This shaft carries a servo motor's rotor at 6,000 rpm and drives a pulley. Stations run backward from the mounting face. Ahead of it is the standard end, 11 mm k6 by 23 mm, with a 4 x 4 x 16 mm key and an M4 centre thread. A 15 mm lip seal runs at 1 to 6 mm. The front bearing, bore 15 mm, lies from 7.5 to 16.5 mm and is held in front by a 15 x 1 mm circlip. Two rotor cores with 15 mm H7 bores fill 27 to 77 mm, each on a 4 x 4 x 22 mm key, the second turned by 7.5 degrees; a 4 mm ring with the same bore stands at each end of them. The rear bearing, bore 10 mm, lies from 92 to 100 mm, and an encoder with an 8 mm bore from 108 to 131 mm. Peak torque is 4.74 N m, with 210 N sideways 13 mm ahead of the face.

The front bearing and the rotor each need a stop, so I put an 18 mm collar between 16.5 and 23 mm. The bearing stops on its front, the first ring and the cores on its back. From there the steps fall: 14.975 mm under the cores, 13, 10 and 8 mm.

C45 is turned from both ends and ground between centres, with the seal land hardened against the lip. The centres as drawn won't do for that: the 5.3 mm cone at the drive end runs straight into the thread, and the 2.5 mm cone at the tail leaves no room for the tip of the machine's centre. They must become DIN 332 D for M4, with a 4.3 mm recess and a 6.7 mm mouth, and DIN 332 A 1.25 x 2.65. The bearing seats are 0.008 mm over nominal for a press fit. The core seat is 0.025 mm under, the gap for retaining compound.

Narrow reliefs 0.2 mm deep let the grinding wheel run out at the shoulders. The weakest place is the inner end of the drive keyway, 5 mm ahead of the face. The 8.5 mm circle left there takes 32 x 1,680 / (π x 8.5³) = 28 MPa in bending and 39 MPa in torsion, which C45 carries easily. All three keyways are 2.5 mm deep and equally wide, so one cutter makes them.

The part in FreeCAD (millimetres):

```python
"""Shaft."""

import math
import FreeCAD as App
import Part
from FreeCAD import Vector

PITCH = {2.5: 0.45, 3: 0.5, 4: 0.7}
FRONT_BEARING, FRONT_BEARING_AT = (15, 32, 9, 20.4), 7.5  # 6002, locating
REAR_BEARING, REAR_BEARING_AT = (10, 26, 8, 15.1), 92  # 6000, floating
SEAL = (15, 25, 5)
SHAFT_GROOVE = (14.3, 1.1)
RING_AT = FRONT_BEARING_AT + FRONT_BEARING[2]
SPRING_AT = REAR_BEARING_AT + REAR_BEARING[2]
SHEETS = 100
SHEET_T = 0.5
STACK_AT, STACK_L = 27, SHEETS * SHEET_T
CORE_L = STACK_L / 2
STEP_SKEW = 7.5
CORE_BORE = 15
CORE_KEY_L = 22
BALANCE_L = 4
ROTOR_AT, ROTOR_END = STACK_AT - BALANCE_L, STACK_AT + STACK_L + BALANCE_L
SHAFT_D, SHAFT_END, SHAFT_LEAD = 11, 23, 0.35
KEY_W, KEY_L, KEYWAY_W, KEYWAY_DEPTH, KEY_AT = 4, 16, 3.97, 2.5, -13
CENTRE_THREAD, CENTRE_HOLES = (4, 10, 13), (5.3, 2.5)  # 60-degree cones for the grinding centres, at the drive end and the tail, drawn without recess or pilot bore
COLLAR_D, NECK_D, TAIL_D, TAIL_END = 18, 13, 8, 131
BEARING_GRIP, CORE_PLAY, TAIL_PLAY = 0.008, 0.025, 0.01  # the cores' play is the gap for their retaining compound
RELIEF_W, RELIEF_DEPTH = SHAFT_GROOVE[1], 0.2  # at the shoulder of each seat

ORIGIN, Z_AXIS = Vector(0, 0, 0), Vector(0, 0, 1)


def lean(depth, angle):
    return depth * math.tan(math.radians(angle))


def outline(points):
    """A closed outline; it is a half section (radius, z) to revolve about Z."""
    corners = [Vector(r, 0, z) for r, z in points]
    return Part.Face(Part.makePolygon(corners + corners[:1]))


def band(bore, outside, start, end):
    """The half section of a plain ring."""
    return outline([(bore / 2, start), (outside / 2, start), (outside / 2, end), (bore / 2, end)])


def tapped_hole(d, thread, drilled):
    """The room of a blind tapped hole that runs from the origin toward -Z."""
    core = (d - PITCH[d]) / 2
    section = outline([(0, 0), (d / 2, 0), (d / 2, -thread), (core, -thread), (core, -drilled), (0, -drilled - lean(core, 20))])
    return section.revolve(ORIGIN, Z_AXIS, 360)


def slot(length, width):
    """A round-ended slot on the YZ plane, long along Z."""
    r, h = width / 2, (length - width) / 2
    return Part.Face(Part.Wire([
        Part.LineSegment(Vector(0, r, -h), Vector(0, r, h)).toShape(),
        Part.Arc(Vector(0, r, h), Vector(0, 0, h + r), Vector(0, -r, h)).toShape(),
        Part.LineSegment(Vector(0, -r, h), Vector(0, -r, -h)).toShape(),
        Part.Arc(Vector(0, -r, -h), Vector(0, 0, -h - r), Vector(0, r, -h)).toShape(),
    ]))


SHAFT_STEPS = {
    "end": (SHAFT_D + 0.006, -SHAFT_END, 0),  # the middle of k6
    "seal land": (SEAL[0] - 0.04, 0, FRONT_BEARING_AT),
    "front seat": (FRONT_BEARING[0] + BEARING_GRIP, FRONT_BEARING_AT, RING_AT),
    "collar": (COLLAR_D, RING_AT, ROTOR_AT),
    "core seat": (CORE_BORE - CORE_PLAY, ROTOR_AT, ROTOR_END + 1),
    "neck": (NECK_D, ROTOR_END + 1, REAR_BEARING_AT),
    "rear seat": (REAR_BEARING[0] + BEARING_GRIP, REAR_BEARING_AT, SPRING_AT + 1),
    "tail": (TAIL_D - TAIL_PLAY, SPRING_AT + 1, TAIL_END),
}
SHAFT_GROOVES = [
    (SHAFT_D - 2 * RELIEF_DEPTH, -RELIEF_W), (SHAFT_GROOVE[0], FRONT_BEARING_AT - RELIEF_W), (FRONT_BEARING[0] - 2 * RELIEF_DEPTH, RING_AT - RELIEF_W),
    (CORE_BORE - 2 * RELIEF_DEPTH, ROTOR_AT), (REAR_BEARING[0] - 2 * RELIEF_DEPTH, REAR_BEARING_AT), (TAIL_D - 2 * RELIEF_DEPTH, SHAFT_STEPS["tail"][1])]
KEYWAYS = [(KEY_AT, KEY_L, SHAFT_D, 0), *[(STACK_AT + (k + 0.5) * CORE_L, CORE_KEY_L, CORE_BORE, k * STEP_SKEW) for k in range(2)]]
KEY_FLOORS = [
    App.Placement(ORIGIN, App.Rotation(Z_AXIS, turn)) * App.Placement(Vector(KEYWAY_DEPTH - d / 2, 0, middle), App.Rotation())
    for middle, _, d, turn in KEYWAYS]


def shaft_profile():
    """Radius and station from the shaft end to the tail, each step but the front seat and the collar with its lead-in."""
    points = []
    for name, (d, start, end) in SHAFT_STEPS.items():
        r, lead = d / 2, SHAFT_LEAD
        if name in ("end", "seal land"):
            points += [(r - lead, start), (r, start + lead), (r, end)]
        elif start >= ROTOR_AT:
            points += [(r, start), (r, end - lead), (r - lead, end)]
        else:
            points += [(r, start), (r, end)]
    return points


shaft = outline([(0, -SHAFT_END), *shaft_profile(), (0, TAIL_END)]).revolve(ORIGIN, Z_AXIS, 360)
for d, start in SHAFT_GROOVES:
    shaft = shaft.cut(band(d, COLLAR_D + 1, start, start + RELIEF_W).revolve(ORIGIN, Z_AXIS, 360))
for floor, (_, length, _, _) in zip(KEY_FLOORS, KEYWAYS):
    keyway = slot(length, KEYWAY_W).extrude(Vector(-KEY_W, 0, 0))
    shaft = shaft.cut(keyway.transformed(floor.toMatrix()))
drive_end = App.Placement(Vector(0, 0, -SHAFT_END), App.Rotation(Vector(1, 0, 0), 180))
shaft = shaft.cut(tapped_hole(*CENTRE_THREAD).transformed(drive_end.toMatrix()))
for d, end, way in zip(CENTRE_HOLES, (-SHAFT_END, TAIL_END), (1, -1)):
    shaft = shaft.cut(Part.makeCone(d / 2, 0, lean(d / 2, 60), Vector(0, 0, end), Vector(0, 0, way)))

result = shaft.removeSplitter()
Part.show(result)
```
